The tilting head of our stage light is front-heavy by about 60 N mm about its tilt axis. With the mains off only a motor's detent holds it, so we want the imbalance down to 10 N mm or less.

Add the counterweight at the tail. There a finned heat sink, 76 x 88 mm, ends 41 mm behind the tilt axis, and a 60 x 60 x 15 mm fan is screwed to the middle of it. M3 threads in the sink stand 41 mm either side of the centre, along its 88 mm direction. The fan blows into the fins, whose tips are open outside the fan's outline; air that escapes there is lost for cooling.

A rib in the covers leaves 11 mm of depth behind the sink. Across, the covers leave 96 mm both ways at 7 mm behind the sink, with rounded corners: a point 35 mm off centre along the 76 mm direction and 42 mm along the other just clears. Further back they narrow. It gets warm, up to 70 °C. 3,000 a year.

A flat frame round the fan does both jobs: it puts mass at the tail and closes the fin tips outside the fan, so the air has to run to the ends of the fins.

I use steel, since the depth is short and density counts. The plate is 76 x 90 mm with a 61 mm square window, which leaves the fan 0.5 mm all round. The corners have a 14 mm radius to clear the covers.

At 6 mm thick it has about 17,700 mm³ and weighs 139 g. Its middle lies 44 mm behind the axis, so it gives 0.139 x 9.81 x 44 = 60 N mm, which is what's needed. It uses 6 of the 11 mm of depth. A much thicker plate would need a smaller outline, since the covers narrow towards the tail.

It is laser cut from S235, the two screw holes are drilled, and it is zinc plated.

The part in FreeCAD (millimetres):

```python
"""Balance weight. It frames the fan, and closes the tips of the fins so that the air runs to their ends."""

import FreeCAD as App
import Part
from FreeCAD import Vector

M3_FREE = 3.4
HEAD_FAN = (60, 15, 50, 4.3)
WEIGHT, WEIGHT_T, WEIGHT_R, WEIGHT_SCREWS = (76, 90), 6, 14, [(0, -41), (0, 41)]  # balances the head about its pivots


def rounded_plate(length, width, radius):
    plate = Part.makeBox(length, width, WEIGHT_T, Vector(-length / 2, -width / 2, 0))
    corners = [e for e in plate.Edges if e.BoundBox.ZLength > WEIGHT_T / 2]
    return plate.makeFillet(radius, corners)


opening = rounded_plate(HEAD_FAN[0] + 1, HEAD_FAN[0] + 1, 5)
screws = [Part.makeCylinder(M3_FREE / 2, WEIGHT_T, Vector(x, y, 0)) for x, y in WEIGHT_SCREWS]

weight = rounded_plate(*WEIGHT, WEIGHT_R).cut(opening)
for screw in screws:
    weight = weight.cut(screw)

result = weight
Part.show(result)
```
